Under the stainless cover of a vacuum pump's cooling jacket hangs a thermostatic valve, and this part holds up its return spring while letting the water in. Heights count from the cover's underside: an M36 × 1.5 thread runs 11 mm up into the cover, the valve's 25 mm disc moves down from a seat at 14 mm to 9 mm, the spring (24 mm outside, 2 mm wire) stands at −13 mm and presses with 43 N shut and 59 N open, and the 8.5 mm thick wax element reaches down to −12 mm. The window round the valve is 44 mm across and the jacket's inner wall rises to −20 mm; 1 l/min of water at up to 5 bar and 90 °C must wash the element and flow on, in 1,000 pumps a year.

A cup with an open floor does both jobs: it seats the spring and lets the water past. It is turned from bronze, which does not rust in the water or gall in the cover's stainless thread.

A 40 mm collar stops against the cover's underside, so the spring's height does not depend on how hard the cup is screwed in. The spring stands in a pocket 24.6 mm wide and 2 mm deep, which centres it. The 18 mm eye in the floor lets jacket water reach the wax element.

Two 8 mm drillings right across make four windows with 200 mm² in all, so 1 l/min passes at under 0.1 m/s. A pin spanner turns the part by them. The 31 mm bore leaves 3 mm all round the disc as it opens.

The thinnest wall, 1.4 mm at the thread's relief, carries 59 N / 143 mm² = 0.4 MPa.

The part in OpenSCAD (millimetres):

```openscad
// Thermostat cage. Hangs in the jacket's hottest water, and seats the return spring; a pin spanner turns it by its windows.

$fn = 96;

CAGE_THREAD = 36;
CAGE_THREAD_L = 9;
CAGE_COLLAR = [40, 2];  // diameter, thickness
CAGE_BORE = 31;
CAGE_FLOOR_Z = -13;
CAGE_FLOOR_T = 3;
CAGE_EYE_D = 18;
CAGE_WINDOW_D = 8;
CAGE_WINDOW_Z = -6.5;
RETURN_SPRING_D = 24;
RELIEF_W = 3;
RELIEF_DEPTH = 1.1;

collar = CAGE_COLLAR[0];
collar_t = CAGE_COLLAR[1];
bottom = CAGE_FLOOR_Z - CAGE_FLOOR_T;
pocket = RETURN_SPRING_D + 0.6;
wall = CAGE_THREAD - 1;
relief = CAGE_THREAD - 2 * RELIEF_DEPTH;
eps = 0.1;

// Revolves a closed profile of [diameter, z] about Z.
module turn(profile) {
    rotate_extrude()
        polygon([for (p = profile) [p[0] / 2, p[1]]]);
}

difference() {
    turn([
        [CAGE_EYE_D, bottom],
        [wall - 2, bottom],
        [wall, bottom + 1],
        [wall, -collar_t],
        [collar, -collar_t],
        [collar, 0],
        [relief, 0],
        [relief, RELIEF_W],
        [CAGE_THREAD, RELIEF_W],
        [CAGE_THREAD, CAGE_THREAD_L - 1],
        [CAGE_THREAD - 2, CAGE_THREAD_L],
        [CAGE_BORE, CAGE_THREAD_L],
        [CAGE_BORE, CAGE_FLOOR_Z + 2],
        [pocket, CAGE_FLOOR_Z + 2],
        [pocket, CAGE_FLOOR_Z],
        [CAGE_EYE_D, CAGE_FLOOR_Z]
    ]);

    // windows, through both walls along X and along Y
    for (way = [0, 90])
        translate([0, 0, CAGE_WINDOW_Z])
            rotate([0, 90, way])
                cylinder(d = CAGE_WINDOW_D, h = wall + 2 * eps, center = true);
}
```
